When a sprinkler head reaches the end of its arc, a hanging wire finger touches a stop and swings this lever, which winds a small snap spring. The lever turns on an upright 3.94 mm shaft, between a washer at height 0 and another lever at 10.3 mm; the finger, of 1.2 mm wire, hinges 15 mm from the shaft and 5 mm below 0, and must stay put either hanging or flipped up level. The spring's 0.6 mm wire tail hooks in 9 mm from the shaft at the top, the swing must end 18 degrees each side of centre against an 18 mm round post whose axis is 30 mm from the shaft, and the finger pushes with up to 23 N. It runs wet, and 100,000 are made a year.

The lever needs two bearings, two hinge ears and two stops, all thin, and one folded strip can give them all. I stamp it from 1 mm stainless 304 in a progressive die, with 1 mm bend radii.

The strip folds back over itself, 10 mm high, so the shaft passes two 4.3 mm holes. With 0.36 mm of play over that height the lever can tilt about 2 degrees; a single sheet would flop.

The upper layer spreads into a fork that straddles the post and meets it at 18 degrees each way. A push of 23 N at 15 mm puts only about 12 N on a prong. The same layer has a 1.2 mm eye for the spring.

Two ears bend down from the lower layer with 1.4 mm hinge holes. Each ear's rim has two notches, 90 degrees apart and 1.2 mm deep. The finger's sprung legs drop into them and stay down or up.

The model, in FreeCAD:

```python
"""Lower trip. The lower trip: a base with two ears for the wire finger, folded back to a fork with the second bearing hole."""

from math import asin, cos, degrees, radians, sin

import FreeCAD as App
import Part
from FreeCAD import Vector

BARREL_D = 18
TRIP_X = -30
SHEET = 1
SHEET_R = 1
TRIP_H = 10
TRIP_SWING = 18
TRIP_EYE = 9
TRIP_W = 12
TRIP_BACK = 8
TRIP_HOLE = 4.3
HINGE_X, HINGE_Z, HINGE_EAR, HINGE_HOLE, EYE_D = 15, -5, 7, 1.4, 1.2  # the finger hangs between the shaft and the post, where its stop pushes it across this lever
RIM_R, NOTCH_R, NOTCH_HALF, LEVER_UP = 8.2, 7, 9, 90  # notches in the ears hold the finger down or up
BARREL_ANGLE = degrees(asin(BARREL_D / 2 / -TRIP_X))


def polar(r, angle):
    return r * cos(radians(angle)), r * sin(radians(angle))


def trip_fork():
    """One half of the lower trip's fork, which stops on the round post."""
    edge = BARREL_ANGLE + TRIP_SWING
    return [(-3, TRIP_W / 2), polar(31, edge + 8), polar(31, edge), polar(20, edge)]


def trip_ear():
    """(x, z) round an ear from its root's rear end: a rim about the hinge, with two notches."""
    up, down = ([(RIM_R, angle - NOTCH_HALF), (NOTCH_R, angle), (RIM_R, angle + NOTCH_HALF)] for angle in (270 - LEVER_UP, 270))
    rim = [polar(r, angle) for r, angle in (*up, (RIM_R, 270 - LEVER_UP / 2), *down)]
    rear, front = HINGE_X - HINGE_EAR / 2, HINGE_X + HINGE_EAR / 2
    return [
        (rear, -SHEET_R),
        (rear, -SHEET_R - 1),
        *[(HINGE_X + x, HINGE_Z + z) for x, z in rim],
        (front, HINGE_Z - NOTCH_R),
        (front, -SHEET_R),
    ]


def prism(points, direction):
    """The closed polygon through points, extruded."""
    return Part.Face(Part.makePolygon([*points, points[0]])).extrude(direction)


def fillet(solid, radius, middles):
    """Round the edges that have their middles at the given points."""
    edges = [e for e in solid.Edges if any(e.CenterOfMass.distanceToPoint(m) < 1e-4 for m in middles)]
    return solid.makeFillet(radius, edges)


inside, outside = TRIP_W / 2 + SHEET_R, SHEET_R + SHEET
front = HINGE_X + HINGE_EAR / 2

strip_outline = [
    (front, 0),
    (-TRIP_BACK, 0),
    (-TRIP_BACK, TRIP_H),
    (0, TRIP_H),
    (0, TRIP_H - SHEET),
    (SHEET - TRIP_BACK, TRIP_H - SHEET),
    (SHEET - TRIP_BACK, SHEET),
    (front, SHEET),
]
strip = prism([Vector(x, -TRIP_W / 2, z) for x, z in strip_outline], Vector(0, TRIP_W, 0))
strip = fillet(strip, outside, [Vector(-TRIP_BACK, 0, z) for z in (0, TRIP_H)])
strip = fillet(strip, SHEET_R, [Vector(SHEET - TRIP_BACK, 0, z) for z in (SHEET, TRIP_H - SHEET)])

fork = [(x, -y) for x, y in trip_fork()] + trip_fork()[::-1]
plate = prism([Vector(x, y, TRIP_H - SHEET) for x, y in fork], Vector(0, 0, SHEET))
plate = fillet(plate, SHEET_R, [Vector(x, y, TRIP_H - SHEET / 2) for x, y in fork[1:-1]])

# the bends from the base down to the ears
root = SHEET - outside - 0.5
ears_outline = [
    (-inside - SHEET, root),
    (-inside - SHEET, SHEET),
    (inside + SHEET, SHEET),
    (inside + SHEET, root),
    (inside, root),
    (inside, 0),
    (-inside, 0),
    (-inside, root),
]
ears = prism([Vector(HINGE_X - HINGE_EAR / 2, y, z) for y, z in ears_outline], Vector(HINGE_EAR, 0, 0))
ears = fillet(ears, outside, [Vector(HINGE_X, y, SHEET) for y in (-inside - SHEET, inside + SHEET)])
ears = fillet(ears, SHEET_R, [Vector(HINGE_X, y, 0) for y in (-inside, inside)])

trip = strip.fuse(plate).fuse(ears)
for y in (-inside, inside + SHEET):
    trip = trip.fuse(prism([Vector(x, y, z) for x, z in trip_ear()], Vector(0, -SHEET, 0)))

result = (
    trip.cut(Part.makeCylinder(TRIP_HOLE / 2, TRIP_H))
    .cut(Part.makeCylinder(EYE_D / 2, SHEET, Vector(TRIP_EYE, 0, TRIP_H - SHEET)))
    .cut(Part.makeCylinder(HINGE_HOLE / 2, 2 * TRIP_W, Vector(HINGE_X, -TRIP_W, HINGE_Z), Vector(0, 1, 0)))
    .removeSplitter()
)
Part.show(result)
```
